- Rear radial bearing of a 6 mm stepper's rotor, and its stop in a knock.
- Datum: the can's outer rear face; depths run inward. It goes in from outside.
- Can floor: 0.25 mm thick, with a 4.2 mm opening crossed by five claws, 1.3 mm wide and 72° apart. They bend inward to a 3.2 mm bore over knees of 0.375 mm outer radius.
- Journal: 0.77 mm, 3,000 rpm, about 0.5 N sideways.
- Magnet, turning: 2.9 mm across, rim at 0.40 mm. Its recess narrows from 2.3 to 2.0 mm, with the floor at 1.00 mm.
- In a knock the rotor comes back with 3.4 N and must stop after 0.1 mm.
- Coil: starts at 0.40 mm depth, outside 3.85 mm diameter.
- A flat spring covers the rear face. Its tongue, 0.8 mm wide, slopes in from 0.85 mm on one side of the axis to 0.07 mm deep at 0.4 mm on the other, and presses on the journal's end at 0.045 mm depth. Two holes, 0.44 and 0.59 mm, sit 1.75 mm out, 36° either side of a claw, to locate it.
- Up to 135 °C; 2,000,000 a year.

There is only 0.40 mm in front of the magnet's rim, too little for a bearing, so the bore goes into the magnet's recess. A 0.25 mm plate carries a boss that reaches 0.90 mm deep. That gives 0.68 mm of parallel bore at 0.80 mm. The recess's floor meets the boss after 0.10 mm, before the rim could touch the plate at 0.15.

It is moulded in PPS-GF40 for the heat, fed on the axis into the solid boss. The bore is then drilled and reamed, true to the ribs. Wear from the glass needs testing.

Five lobes between the claws key it. Each has two crush ribs, 4.29 mm across in the 4.2 mm opening, which centre it. A 45° shoulder stops on the claws' knees. The lobes are 0.3 mm thick and end 0.10 short of the coil.

A dish 0.15 mm deep clears the spring's tongue. Two unlike pegs, 0.4 and 0.55 mm, let the spring go on one way only.

CAD program (CadQuery, mm):

```python
"""Rear bearing. Its rear face, z = 0, lies flush with the can's; a claw stands on +x, and the spring's tongue lies in the dish."""

from math import cos, radians, sin, sqrt, tan
import cadquery as cq

CAN_D = 6.0
CUP_L = 2.55
IRON_T = 0.25  # sheet of the can and its claws
CAN_R = CAN_D / 2
CLAWS = 5
STEP = 360 / (4 * CLAWS)
STATOR_BORE = 3.2
CLAW_ROOT_W = 1.3
CLAW_BEND = IRON_T / 2
RELIEF_D = 4.2  # between the claws' roots
CLAW_KNEE = IRON_T + CLAW_BEND
CLAW_FOOT = STATOR_BORE / 2 + CLAW_KNEE
PIP_H, PIP_CHAMFER = 0.15, 0.04  # the spring's pegs
LEAD_IN = 0.1
BEARING_BORE, BORE_LEAD_IN, REAR_PRESS = 0.8, 0.07, 0.09
REAR_PLATE_T, BOSS_FILLET = 0.25, 0.15
LOBE_PLAY, LOBE_L = 0.03, 0.3  # five lobes between the claws key it, and lie under the spring plate
REAR_RIB_D, REAR_RIB_W, REAR_RIB_SPREAD = RELIEF_D + REAR_PRESS, 0.15, 11  # two crush ribs on each lobe's rim take the fit
REAR_RIB_ANGLES = [2 * STEP + side * REAR_RIB_SPREAD for side in (-1, 1)]
STOP_D, STOP_GAP = 1.8, 0.1  # the boss on which the magnet stops, before the spring takes a set
DISH_D, DISH_FLOOR_D, DISH_DEPTH = 2.1, 1.1, 0.15
PEG_D = (0.4, 0.55)
PEG_AT = 1.75
MAGNET_D, MAGNET_L = 2.9, 4.3  # centred in the can's length, which is twice CUP_L
RECESS_DEPTH = 0.6
RECESS_DRAFT = 15
MAGNET_Z = CUP_L - MAGNET_L / 2
RECESS_Z = MAGNET_Z + RECESS_DEPTH
STOP_DEPTH = RECESS_Z - STOP_GAP


def turned(x, y, angle):
    """The point (x, y) turned about the origin."""
    return x * cos(radians(angle)) - y * sin(radians(angle)), x * sin(radians(angle)) + y * cos(radians(angle))


PEGS_AT = [turned(PEG_AT, 0, side * 2 * STEP) for side in (1, -1)]


def pip(diameter):
    """A peg that stands out from the rear face, chamfered at its end."""
    return cq.Workplane("XY").circle(diameter / 2).extrude(-PIP_H).faces("<Z").chamfer(PIP_CHAMFER)


bore, mouth, stop, crest = BEARING_BORE / 2, BEARING_BORE / 2 + BORE_LEAD_IN, STOP_D / 2, REAR_RIB_D / 2
knee, rim = CLAW_FOOT + CLAW_KNEE * (1 - sqrt(2)), LEAD_IN / 2  # the shoulder is a 45 degree cone that touches the knees
boss_root = stop + (STOP_DEPTH - REAR_PLATE_T) * tan(radians(RECESS_DRAFT))
section = [(bore, DISH_DEPTH), (DISH_FLOOR_D / 2, DISH_DEPTH), (DISH_D / 2, 0), (knee - rim, 0), (knee - rim, rim), (knee - REAR_PLATE_T, REAR_PLATE_T),
           (boss_root, REAR_PLATE_T), (stop, STOP_DEPTH), (mouth, STOP_DEPTH), (bore, STOP_DEPTH - BORE_LEAD_IN)]

# lobes
claw_gaps = (
    cq.Workplane("XY")
    .polarArray(0, 0, 360, CLAWS)
    .box(CAN_R, CLAW_ROOT_W + 2 * LOBE_PLAY, LOBE_L, centered=(False, True, False))
)
lobes = cq.Workplane("XY").circle(RELIEF_D / 2 - LOBE_PLAY).extrude(LOBE_L).cut(claw_gaps)
for angle in REAR_RIB_ANGLES:  # crush ribs
    ribs = (
        cq.Workplane("XY")
        .polarArray(RELIEF_D / 2, angle, 360, CLAWS)
        .rect(2 * REAR_RIB_W, REAR_RIB_W)
        .extrude(LOBE_L)
    )
    lobes = lobes.union(ribs)
envelope = cq.Workplane("XY").circle(crest).extrude(LOBE_L).faces(">Z").chamfer(LEAD_IN)  # their lead-in
lobes = lobes.intersect(envelope).cut(cq.Workplane("XY").circle(MAGNET_D / 2 + LEAD_IN).extrude(LOBE_L))

# plate and boss
plate = (
    cq.Workplane("XZ")
    .polyline(section)
    .close()
    .revolve(360, (0, 0, 0), (0, 1, 0))
    .edges("%CIRCLE")
    .filter(lambda e: abs(e.radius() - boss_root) < 1e-4)
    .fillet(BOSS_FILLET)
)

bearing = plate.union(lobes)
for (x, y), d in zip(PEGS_AT, PEG_D):
    bearing = bearing.union(pip(d).translate((x, y, 0)))

result = bearing
```
